A small airboat needs a plate on its flat plastic deck to carry the steering gear and keep splash off the machinery. Measure from the plate's aft edge on the centre line. M6 deck points lie at x ±170, y 40, 260 and 500 (side rails), x ±110, y 208 and 348 (engine stand), and x ±90, y 467 (tank strap). The rails are 25 × 25 × 2 mm angles with their uprights' outer faces at x ±184. They lie on the plate, run past its aft edge and end at y 541. The rudder bearing needs M4 studs at x 0, y 38 and 78, and the steering servo needs them at x ±48, y 255. A tower stands from y 548 forward. Water must drain aft. Loads are light, in muddy water and sun; 200 a year.

The screws of rails, stand and strap clamp this plate to the hull, so by itself it only has to hold down the rudder bearing and the servo. That allows 1 mm 5052 sheet, laser cut, folded and powder coated. It measures 368 × 545 mm.

The front edge folds up 26 mm and back 20 mm, as a coaming against splash. It is 362 mm wide and fits between the rails' uprights with 1 mm a side. The aft edge also folds up 26 mm, but is only 312 mm wide. This leaves 3 mm beside each rail, so the rails can run past and water drains through the open ends.

Four 4 mm holes take pressed-in studs, so nothing has to be held from below once the plate is on the hull. The M6 points get 6.6 mm clearance holes. A 160 × 70 mm window under the stand removes sheet that carries nothing. Its 12 mm corners avoid sharp notches.

CAD program (FreeCAD, mm):

```python
"""Deck plate."""

import FreeCAD as App
import Part
from FreeCAD import Vector
import math

LIGHT = 1
CLEAR = {3: 3.4, 4: 4.5, 5: 5.5, 6: 6.6}
STUD_HOLE = 4
HULL_H = 75
FLOOR = HULL_H + LIGHT
DECK_W, DECK_Y0, DECK_Y1, DECK_LIP = 368, 100, 645, 20
DECK_WINDOW, DECK_WINDOW_Y = (160, 70), 432  # under the stand, where the plate carries nothing
RAIL = 25
RAIL_T = 2
RAIL_TOP = FLOOR + RAIL
RAIL_FOOT_X, RAIL_FOOT_Y = DECK_W / 2 - 14, (140, 360, 600)
STAND_W = 190
STAND_Y = 378
STAND_FOOT_X, STAND_FOOT_DY = STAND_W / 2 + 15, 70
WINDOW_R = 12
RUDDER_Y = 158
FOOT_STUD_Y = 20
SERVO_L = 40.4
SERVO_AXIS = 10.1
SERVO_MID = SERVO_AXIS - SERVO_L / 2
STEER_Y = 345
SADDLE_STUD_X = 48
TANK_W = 160
TANK_Y = 567
STRAP_BOLT_X = TANK_W / 2 + 10
X = Vector(1, 0, 0)
SIDES = (-1, 1)  # port, starboard


def rounded(points, r):
    """Edges of an open line through the points, its square corners rounded to r."""
    edges = []
    start = points[0]
    for before, p, after in zip(points, points[1:], points[2:]):
        a, b = (p - before).normalize(), (after - p).normalize()
        middle = p + (b - a) * (r * (1 - math.sqrt(0.5)))
        edges.append(Part.LineSegment(start, p - a * r).toShape())
        edges.append(Part.Arc(p - a * r, middle, p + b * r).toShape())
        start = p + b * r
    edges.append(Part.LineSegment(start, points[-1]).toShape())
    return edges


def folded(points, t, half):
    """Folded sheet with square bends, half to each side of x = 0. The (y, z) points trace the outer face; the metal lies to the left, seen from +x."""
    points = [Vector(-half, y, z) for y, z in points]
    ways = [(b - a).normalize() for a, b in zip(points, points[1:])]
    lefts = [X.cross(w) for w in (ways[0], *ways, ways[-1])]
    others = [p + (a + b) * (t / (1 + a.dot(b))) for p, a, b in zip(points, lefts, lefts[1:])]
    edges = rounded(points, 2 * t)
    edges.append(Part.LineSegment(points[-1], others[-1]).toShape())
    edges += rounded(others[::-1], t)
    edges.append(Part.LineSegment(others[0], points[0]).toShape())
    return Part.Face(Part.Wire(edges)).extrude(X * (2 * half))


RAIL_POINTS = [(s * RAIL_FOOT_X, y) for s in SIDES for y in RAIL_FOOT_Y]
STAND_POINTS = [(s * STAND_FOOT_X, STAND_Y + k * STAND_FOOT_DY) for s in SIDES for k in SIDES]
STRAP_POINTS = [(s * STRAP_BOLT_X, TANK_Y) for s in SIDES]
FOOT_STUDS = [(0, RUDDER_Y + s * FOOT_STUD_Y) for s in SIDES]
SADDLE_STUDS = [(s * SADDLE_STUD_X, STEER_Y - SERVO_MID) for s in SIDES]

length, high = DECK_Y1 - DECK_Y0, RAIL_TOP - HULL_H
plate = Part.makeBox(DECK_W, length - 4 * LIGHT, LIGHT, Vector(-DECK_W / 2, 2 * LIGHT, 0))

holes = [Part.makeCylinder(CLEAR[6] / 2, LIGHT, Vector(x, y - DECK_Y0, 0))
         for x, y in RAIL_POINTS + STAND_POINTS + STRAP_POINTS]
holes += [Part.makeCylinder(STUD_HOLE / 2, LIGHT, Vector(x, y - DECK_Y0, 0))
          for x, y in FOOT_STUDS + SADDLE_STUDS]
window_w, window_l = DECK_WINDOW
window = Part.makeBox(window_w, window_l, LIGHT,
                      Vector(-window_w / 2, DECK_WINDOW_Y - DECK_Y0 - window_l / 2, 0))
window = window.makeFillet(WINDOW_R, [e for e in window.Edges if e.BoundBox.ZLength > LIGHT / 2])
plate = plate.cut(holes + [window])

flange = folded([(0, high), (0, 0), (3 * LIGHT, 0)], LIGHT, DECK_W / 2 - RAIL - 3)  # its open ends drain the deck
coaming = [(length - 3 * LIGHT, 0), (length, 0), (length, high), (length - DECK_LIP, high)]
coaming = folded(coaming, LIGHT, DECK_W / 2 - RAIL_T - 1)

result = plate.multiFuse([flange, coaming]).removeSplitter()
Part.show(result)
```
